This is the fixed housing under a SCARA arm's shoulder. Datum: shoulder axis and foot plane, x forward.

- Pedestal: M8 screws at (±75, ±85), 6 mm dowels at (0, ±88).
- Shoulder drive, fitted from above as one unit: rim 115.9 mm across, underside at z = 266, eight M5 on a 96 mm circle. Its motor hangs 118 mm below, 81 mm across corners.
- Connector plate, 100 x 150 mm, upright at x = -156, centred at z = 105, M4 holes 86 x 136 apart; a 64 x 44 board on it reaches inside.
- Cable conduit: M24 x 1.5, upright at x = -112.
- Two stop buffers: M8, upright, 85 mm from the axis at ±147°.

The link turns above z = 300; its stop bolt sweeps down to 274 at the buffers' radius. Peak torque is 98 N m, tilt about 100 N m. 40 a year.

One hollow body must hold the drive, its wiring and five sets of fixings. At 40 a year a sand casting in A356 does this with a cheap pattern; a welded box would need many plates and still have to be bored.

One core, open at the foot, forms the inside and the rear window of 72 x 122 mm, which lets the board through. Walls are 6 mm, with 1.1° of draft on the body.

The drive sits in a 116 mm bore on a 20 mm thick seat. Below it an 82 mm throat just passes the motor's corners. The body's shoulder is at z = 270, under the stop bolt's sweep, and carries buffers and conduit. Only a drum of 135 mm rises inside that radius, to 297, and clears the link by 3 mm.

The foot is 16 mm thick and spreads beyond the body, so that the M8 screws are reached from outside. Foot, drive seat and the pad's face behind the connector plate are milled, and the casting is painted. The pad's face is drawn upright, without draft; the pattern adds the draft there as stock to be milled off.

The model, in FreeCAD:

```python
"""Arm base."""

import math
import FreeCAD as App
import Part
from FreeCAD import Vector

DOWN = Vector(0, 0, -1)
RIGHT = Vector(1, 0, 0)
DRAFT = 1.5
PITCH = {3: 0.5, 4: 0.7, 5: 0.8, 6: 1.0, 8: 1.25, 10: 1.5, 12: 1.75, 16: 2.0}
CLEAR = {3: 3.4, 4: 4.5, 5: 5.5, 6: 6.6, 8: 9.0, 10: 11.0, 12: 13.5}
REDUCER_25 = ((107, 18, 96, 8), (86, 48), (58, 52, 42, 8), 61, 76)
BASE_PLAN, BASE_WALL, BASE_DRAFT, CAST_FILLET = [(0, 0, 74), (-128, 52, 22), (-128, -52, 22)], 6, 1.1, 3
BASE_FOOT, BASE_FOOT_THICK, BASE_BOLTS = [(80, -85, 15), (80, 85, 15), (-139, 85, 15), (-139, -85, 15)], 16, [(i * 75, j * 85) for i in (-1, 1) for j in (-1, 1)]
BASE_DOWELS, DOWEL = [(0, -88), (0, 88)], 6
BASE_SHOULDER, BASE_HIGH, BASE_DRUM = 270, 297, 135
BASE_SEAT_Z, BASE_SEAT_THICK, BASE_POCKET, BASE_THROAT = 266, 20, 116, 82
BASE_BACK, BASE_PANEL, BASE_PANEL_Z, BASE_WINDOW = -156, (100, 150, 8), 105, (72, 122)
CONDUIT_X = -112
CONDUIT_THREAD = 24
SHOULDER_STOP = (85, 147)


def ring_of(count, circle, start=0.0):
    """Points evenly spaced on a bolt circle."""
    return [(circle / 2 * math.cos(a), circle / 2 * math.sin(a)) for a in (math.radians(start + 360 * k / count) for k in range(count))]


def corners(dx, dy):
    """The four corners of a hole pattern."""
    return [(i * dx / 2, j * dy / 2) for i in (-1, 1) for j in (-1, 1)]


def level(z, points):
    """Points of a plan, at height z."""
    return [Vector(x, y, z) for x, y in points]


def rods(points, into, d, depth):
    """Cylinders that go into a face, to be cut as holes."""
    return [Part.makeCylinder(d / 2, depth, p, into) for p in points]


def tap(points, into, d, depth):
    """Tapped holes; a blind one is drilled three pitches deeper than its thread."""
    return rods(points, into, d, depth) + rods(points, into, round(d - PITCH[d], 1), depth + 3 * PITCH[d])


def disc(d, z0, z1):
    """An upright cylinder from z0 to z1."""
    return Part.makeCylinder(d / 2, z1 - z0, Vector(0, 0, z0))


def round_hull(circles, grow=0.0, z=0.0):
    """The outline of a band round circles (x, y, radius), listed anticlockwise; one of negative radius presses it in from outside."""
    rings = [(Vector(x, y, z), r + grow) for x, y, r in circles]
    outward = [math.atan2(q.y - p.y, q.x - p.x) - math.acos((r - s) / (q - p).Length) for (p, r), (q, s) in zip(rings, rings[1:] + rings[:1])]

    def rim(k, angle):
        centre, r = rings[k]
        return centre + Vector(r * math.cos(angle), r * math.sin(angle), 0)

    edges = []
    for k, leave in enumerate(outward):
        meet = outward[k - 1]
        wrap = (leave - meet) % math.copysign(math.tau, rings[k][1])
        edges.append(Part.Arc(rim(k, meet), rim(k, meet + wrap / 2), rim(k, leave)).toShape())
        edges.append(Part.LineSegment(rim(k, leave), rim((k + 1) % len(rings), leave)).toShape())
    return Part.Wire(edges)


def drafted(circles, z0, z1, grow=0.0, draft=DRAFT):
    """A body on such an outline at z0 that narrows toward z1."""
    shrink = (z1 - z0) * math.tan(math.radians(draft))
    return Part.makeLoft([round_hull(circles, grow, z0), round_hull(circles, grow - shrink, z1)], True, True)


def boss(d, z0, z1, draft=DRAFT):
    """A cone of diameter d at z0 that narrows toward z1."""
    return Part.makeCone(d / 2, d / 2 - (z1 - z0) * math.tan(math.radians(draft)), z1 - z0, Vector(0, 0, z0))


def round_top(shape, z, radius):
    """Fillet the edges that lie at height z."""
    return shape.makeFillet(radius, [e for e in shape.Edges if abs(e.CenterOfMass.z - z) < 0.01])


def reducer_bolts(unit):
    return ring_of(unit[0][3], unit[0][2], 22.5)


def polar(radius, angle):
    return ring_of(1, 2 * radius, angle)[0]


BASE_STOPS = [polar(SHOULDER_STOP[0], j * SHOULDER_STOP[1]) for j in (-1, 1)]
BASE_PANEL_HOLES = [Vector(BASE_BACK, y, BASE_PANEL_Z + z) for y, z in corners(BASE_PANEL[0] - 14, BASE_PANEL[1] - 14)]


def base_pad(x0, x1):
    """The raised pad under the connector plate, from x0 to x1."""
    top = BASE_PANEL_Z + BASE_PANEL[1] / 2 + 4
    outline = Part.makePolygon([Vector(x0, -57, 0), Vector(x0, 57, 0), Vector(x0, 53, top), Vector(x0, -53, top), Vector(x0, -57, 0)])
    return Part.Face(outline).extrude(Vector(x1 - x0, 0, 0))


def base_window():
    width, height = BASE_WINDOW
    window = Part.makeBox(20, width, height, Vector(BASE_BACK, -width / 2, BASE_PANEL_Z - height / 2))
    return window.makeFillet(9, [e for e in window.Edges if abs(e.Length - 20) < 0.01])


def base_skin():
    """The outside."""
    skin = round_top(drafted(BASE_PLAN, 0, BASE_SHOULDER, draft=BASE_DRAFT), BASE_SHOULDER, 1)
    skin = skin.fuse(drafted(BASE_FOOT, 0, BASE_FOOT_THICK)).removeSplitter()
    foot_top = [f for f in skin.Faces if abs(f.CenterOfMass.z - BASE_FOOT_THICK) < 0.01]
    skin = skin.makeFillet(CAST_FILLET, [e for f in foot_top for w in f.Wires if not w.isSame(f.OuterWire) for e in w.Edges])
    skin = skin.fuse(boss(BASE_DRUM, BASE_SHOULDER, BASE_HIGH)).removeSplitter()
    return skin.fuse(base_pad(BASE_BACK, -130)).removeSplitter()


def base_room():
    """The cored inside."""
    top = BASE_SHOULDER - 8
    room = round_top(drafted(BASE_PLAN, -10, top, 0.2 - BASE_WALL, BASE_DRAFT), top, CAST_FILLET)
    seat = BASE_SEAT_Z - BASE_SEAT_THICK
    return room.cut(Part.makeBox(162, 160, BASE_HIGH - seat, Vector(-82, -80, seat)))


cuts = [base_room(), base_window()]
cuts.append(disc(BASE_THROAT, BASE_SEAT_Z - BASE_SEAT_THICK, BASE_HIGH))
cuts.append(disc(BASE_POCKET, BASE_SEAT_Z, BASE_HIGH))
cuts += tap(BASE_PANEL_HOLES, RIGHT, 4, 8)
cuts += rods(level(BASE_FOOT_THICK, BASE_BOLTS), DOWN, CLEAR[8], BASE_FOOT_THICK)
cuts += rods(level(BASE_FOOT_THICK, BASE_DOWELS), DOWN, DOWEL, BASE_FOOT_THICK)
cuts += tap(level(BASE_SEAT_Z, reducer_bolts(REDUCER_25)), DOWN, 5, 12)
cuts += tap(level(BASE_SHOULDER, BASE_STOPS), DOWN, 8, 14)
cuts += rods(level(BASE_SHOULDER, [(CONDUIT_X, 0)]), DOWN, CONDUIT_THREAD, 9)

base = base_skin()
for tool in cuts:
    base = base.cut(tool)

result = base.removeSplitter()
Part.show(result)
```
